A long, low bookshelf in a desk sags unless something props it at mid-length. This foot does that, and it will be kicked.

- The underside of the shelf is 113 mm above the floor.
- Two bolts hang from the shelf, 32 mm apart along its length. Standard cams, 15 mm across and 11.5 mm high, catch them 34 mm below the shelf; each bolt needs an 8 mm passage.
- A floor glide, 15 mm across and 5 mm high, is nailed on with a 2 x 14 mm nail.
- Loads: 223 N down; a 200 N kick at floor level, from the front or the rear. Each bolt should hold about 1,100 N in the shelf.
- The cams should not face the user.
- The works already makes a leg strip for this desk in painted MDF: 100 mm wide, 40 mm thick, with a flat back and a crowned front.
- 20,000 a year.

The kick settles where the bolts go. It levers the foot about its top edge, with 113 mm of height against the distance from that edge to the bolts. At mid-thickness this distance is 20 mm on both sides, and each bolt sees 200 x 113 / 20 / 2 = 565 N. With the bolts 7.5 mm from the back, as in a 15 mm board, a kick from one side would pull about 1,500 N, more than they hold.

The foot is therefore a 108 mm length of the existing 40 mm MDF leg strip, and needs no new profile. The cam pockets are sunk 24.5 mm into the flat back to reach the bolts, and at least 11 mm of wood remains behind them. The back faces the rear, so the user doesn't see the pockets. The passages are 30 mm deep from the top. A 1.5 mm pilot in the middle of the underside takes the glide's nail. The piece is sealed and painted like the legs.

CAD program (FreeCAD, mm):

```python
"""Centre foot. z = 0 is its underside, 5 mm above the floor; the flat back faces -Y."""

from math import atan, degrees, radians, sin
import FreeCAD as App
import Part
from FreeCAD import Vector

LEG_W = 100
LEG_T = 40
NOSE_R = 16
SIDE_FACE = 18  # slanting face from the strip's flat back to its inner corner; a joint face on the legs, unused here
CROSS_FACE = 27  # slanting face from the inner corner towards the crown; likewise
BOARD_T = 15
LOWER_TOP = 130
SHELF_DROP = 2
FOOT_BOLT_PITCH = 32
CAM_D = 15
CAM_REACH = 34
POCKET_D, POCKET_DEPTH = CAM_D + 0.2, 12  # sealer and paint close the pocket to 15
PASSAGE_D = 8
PASSAGE_L = 30
HOLE_SPARE = 1  # at the bottom of a blind hole
GLIDE_H = 5
NAIL_L = 14
NAIL_PILOT_D = 1.5
K = sin(radians(45))
HEEL = SIDE_FACE * K  # from a leg's inner corner to its flat back
SHELF_UNDER = LOWER_TOP - SHELF_DROP - BOARD_T
FOOT_H = SHELF_UNDER - GLIDE_H
FOOT_BOLTS = -FOOT_BOLT_PITCH / 2, FOOT_BOLT_PITCH / 2
MID = LEG_T / 2 - HEEL  # middle of the leg section's thickness


def leg_section():
    flat = CROSS_FACE * K
    shoulder_r = (LEG_T - HEEL - flat) / (1 - K)
    crown_x, nose_x = flat + shoulder_r * K, LEG_W - NOSE_R
    lean = 2 * atan((LEG_T - 2 * NOSE_R) / (nose_x - crown_x))
    crown_r = NOSE_R + (nose_x - crown_x) / sin(lean)
    nose_start = 90 - degrees(lean)
    up = Vector(0, 0, 1)
    straights = Part.makePolygon([
        Vector(nose_x, -HEEL, 0),
        Vector(HEEL, -HEEL, 0),
        Vector(0, 0, 0),
        Vector(flat, flat, 0),
    ])
    shoulder = Part.makeCircle(shoulder_r, Vector(crown_x, LEG_T - HEEL - shoulder_r, 0), up, 90, 135)
    crown = Part.makeCircle(crown_r, Vector(crown_x, LEG_T - HEEL - crown_r, 0), up, nose_start, 90)
    nose = Part.makeCircle(NOSE_R, Vector(nose_x, NOSE_R - HEEL, 0), up, -90, nose_start)
    return Part.Face(Part.Wire(straights.Edges + [shoulder, crown, nose]))


nail_pilot = Part.makeCylinder(NAIL_PILOT_D / 2, NAIL_L + HOLE_SPARE, Vector(LEG_W / 2, MID, 0))

foot = leg_section().extrude(Vector(0, 0, FOOT_H))
for x in FOOT_BOLTS:
    pocket = Part.makeCylinder(
        POCKET_D / 2,
        POCKET_DEPTH + (LEG_T - BOARD_T) / 2,
        Vector(LEG_W / 2 + x, -HEEL, FOOT_H - CAM_REACH),
        Vector(0, 1, 0),
    )
    passage = Part.makeCylinder(
        PASSAGE_D / 2, PASSAGE_L, Vector(LEG_W / 2 + x, MID, FOOT_H), Vector(0, 0, -1)
    )
    foot = foot.cut(pocket).cut(passage)
foot = foot.cut(nail_pilot)

result = foot
Part.show(result)
```
